- Closes the hatch of a dirty-water tank that works under suction. The operator should see foam and level without opening it, and open it by hand every day.
- Datum: the hatch's centre, on the tank's flat roof.
- Hatch: 110 mm across. A litter basket 104 mm across hangs in it, from 8 to 38 mm under the roof, with slots 2.6 mm wide in its floor. The full tank's water just reaches that floor.
- Gasket: foam ring, 110 mm inside and 154 mm outside, squeezed from 6 to 4 mm.
- Four M5 hand screws, 20 mm long, on a 134 mm circle, at 45°; their threads start at the roof.
- Suction: 10 kPa.
- Dirty water and mild detergent, 5 to 40 °C.
- 300 a year.

Seeing inside calls for a clear sheet, and acrylic leaves the laser with a smooth, clear edge that needs no polishing, only annealing, so that detergent doesn't craze it. A flat disc is enough, since the gasket does the sealing.

The lid shows foam, but not the level: the basket fills all but 3 mm round the hatch, litter covers its slots, and even a full tank's water doesn't rise above its floor. So the level is to be read on the machine's screen, from the level probe that hangs in the tank beside the hatch. The designer of the screen's software is asked to keep that reading in view, from the probe's tip, 10 mm over the tank's floor, to full, 37 mm under its roof. The probe is already wired to the machine's power board, which passes its reading to the computer behind the screen, so this takes no new part. The lid stays a plain clear disc, for the foam.

Suction is a light load. For a disc held round the hatch the stress is about 1.24 × 0.01 × (55/6)² = 1 MPa. The 6 mm thickness is there for the hand screws, which stand 95 mm apart and would bow a thin sheet off the gasket between them. With 4 mm of gasket below, the 20 mm screws still reach 10 mm into their threads.

The disc is 154 mm across, flush with the gasket. Its holes are 6 mm for M5, because tank and lid grow differently in the warm, and acrylic cracks when a screw presses sideways on a hole. Solvent cracks it too, so it must not be wiped with any. It has no hinge, so it lifts off and can be rinsed flat.

The part in CadQuery (millimetres):

```python
"""Tank lid. z = 0 is its underside, which lies 4 mm over the tank's roof, on the squeezed gasket."""

import cadquery as cq

CLEAR = {3: 3.4, 4: 4.5, 5: 5.5, 6: 6.6, 8: 9, 10: 11}  # clearance holes

TANK_LID_D = 154
TANK_LID_T = 6
hole = CLEAR[5] + 0.5

result = (
    cq.Workplane("XY")
    .circle(TANK_LID_D / 2)
    .extrude(TANK_LID_T)
    .faces(">Z")
    .workplane(origin=(0, 0, TANK_LID_T))
    .polarArray(67, 45, 360, 4)
    .hole(hole)
)
```
